This is one half of the cover round a robot's bent forearm; a steel tube of 20 mm inside carries the load, so the cover only has to look right and take knocks. Datum is the upper arm's upright axis and the floor. At 906 high the cover meets a 70 mm upper arm, and a centring disc of 64.7 mm reaches 4 mm down into it. The tube turns forward on a 48 mm radius to run level at 848. At 204 ahead the cover meets a hand 52 mm across, whose 46.7 mm spigot enters by 12. The other half joins at the plane of the bend, over inner strips 16 wide. Each robot has two arms, so 300 are made a year.

Split in the plane of the bend, a curved sleeve becomes two open troughs without undercuts, and those can be vacuum-formed. I use ABS with a 2.5 mm wall. The outer radius runs from 35 at the elbow to 26 at the wrist, so both ends meet their neighbours flush, and inside it leaves 0.15 mm round the disc for glue, and as much round the spigot, which stays dry, as screws hold the hand on the steel tube.

Right at the parting the trough's sides would stand parallel to the pull. Over the last 15 mm they flare, up to 2 degrees at the edge, so that the piece leaves its form. That moves each edge out by only 0.26 mm, and the opposite half does the same. At the seams the gap round disc and spigot is thus up to 0.41 mm wide, and the 0.26 mm step to the neighbours is filled before painting. All trimmed edges stand back 0.075 mm from their joints.

The arm is symmetric about its plane, so this shape is the inner half of one arm and the outer half of the other.

The model, in build123d:

```python
"""Forearm shell B."""

import math
from functools import cache
from build123d import *

THIN_WALL = 2.5  # head, arms and some of the printed pieces
BOND_GAP = 0.15  # adhesive between a fitting and the shell under it
SEAM = BOND_GAP / 2  # a formed shell's trimmed edge stands back this far from its joint
DRAFT, DRAFT_REACH = 2, 15  # a formed half flares by this angle over this depth at its rim
ARM_R = 35
ELBOW_TOP, FOREARM_Z, ELBOW_R, WRIST_Y = 906, 848, 48, -204
FOREARM = [(-14, ARM_R), (10, ARM_R), (50, 34), (95, 32), (152, 29.5), (222, 26), (258, 26)]  # length from the elbow's top, radius


def smooth(rows, s, knots=None):
    """The row at s, on curves that pass through the rows and never overshoot them. s runs along knots, or along the first column."""
    knots = knots or [r[0] for r in rows]
    k = max([0] + [i for i in range(len(rows) - 1) if knots[i] <= s])

    def rate(i):
        i = min(max(i, 0), len(rows) - 2)
        return [(b - a) / (knots[i + 1] - knots[i]) for a, b in zip(rows[i], rows[i + 1])]

    def slope(i):
        return [2 * p * q / (p + q) if p * q > 0 else 0 for p, q in zip(rate(i - 1), rate(i))]

    h = knots[k + 1] - knots[k]
    t = (s - knots[k]) / h
    return [(1 + 2 * t) * (1 - t) ** 2 * a + t * (1 - t) ** 2 * h * p + t * t * (3 - 2 * t) * b + t * t * (t - 1) * h * q for a, b, p, q in zip(rows[k], rows[k + 1], slope(k), slope(k + 1))]


def steps(start, end, count):
    return [start + (end - start) * k / count for k in range(count + 1)]


def outward(spot, s, t):
    return (spot(s, t + 0.001) - spot(s, t - 0.001)).cross(spot(s + 0.01, t) - spot(s - 0.01, t)).normalized()


def flare(depth):
    """How far a formed half stands out at this depth from its parting."""
    return math.tan(math.radians(DRAFT)) * max(DRAFT_REACH - depth, 0) ** 2 / (2 * DRAFT_REACH)


def half_body(spot, stations, pull, wall=0, count=32):
    """The half, on the side of pull, of the solid inside the surface spot(s, t), less wall all round. For forming, it flares at the parting and runs on past it."""
    pull, wires = Vector(pull), []
    first = 0 if spot(stations[0], math.pi / 2).dot(pull) > 0 else math.pi
    for s in stations:
        step = (spot(s, first + math.pi / count) - spot(s, first)).length
        points = []
        for k in range(-2, count + 3):
            t = first + math.pi * min(max(k, 0), count) / count
            point = spot(s, t) - pull * (step * max(-k, k - count, 0))
            points.append(point + outward(spot, s, t) * (flare(point.dot(pull)) - wall))
        wires.append(Wire([Edge.make_spline(points, parameters=list(range(len(points)))), Edge.make_line(points[-1], points[0])]))
    return Solid.make_loft(wires)


ELBOW_LEAD = ELBOW_TOP - FOREARM_Z - ELBOW_R
FOREARM_STATIONS = steps(FOREARM[0][0], FOREARM[-1][0], 33)


def forearm_spot(s, t):
    """Round the elbow and along the forearm, about the plane x = 0."""
    bend = min(max(s - ELBOW_LEAD, 0) / ELBOW_R, math.pi / 2)
    past = max(s - ELBOW_LEAD - ELBOW_R * math.pi / 2, 0)
    middle = Vector(0, -ELBOW_R * (1 - math.cos(bend)) - past, ELBOW_TOP - min(s, ELBOW_LEAD) - ELBOW_R * math.sin(bend))
    return middle + (Vector(0, math.cos(bend), -math.sin(bend)) * math.cos(t) + Vector(math.sin(t), 0, 0)) * smooth(FOREARM, s)[1]


@cache
def forearm_body(side, wall):
    return half_body(forearm_spot, FOREARM_STATIONS, (side, 0, 0), wall, 14)


side = -1

with BuildPart() as half:
    add(forearm_body(side, 0))
    with Locations((side * (25 + SEAM), WRIST_Y + SEAM, ELBOW_TOP - SEAM)):
        Box(50, 350, 150, align=(Align.CENTER, Align.MIN, Align.MAX), mode=Mode.INTERSECT)
    add(forearm_body(side, THIN_WALL), mode=Mode.SUBTRACT)

result = half.part
```
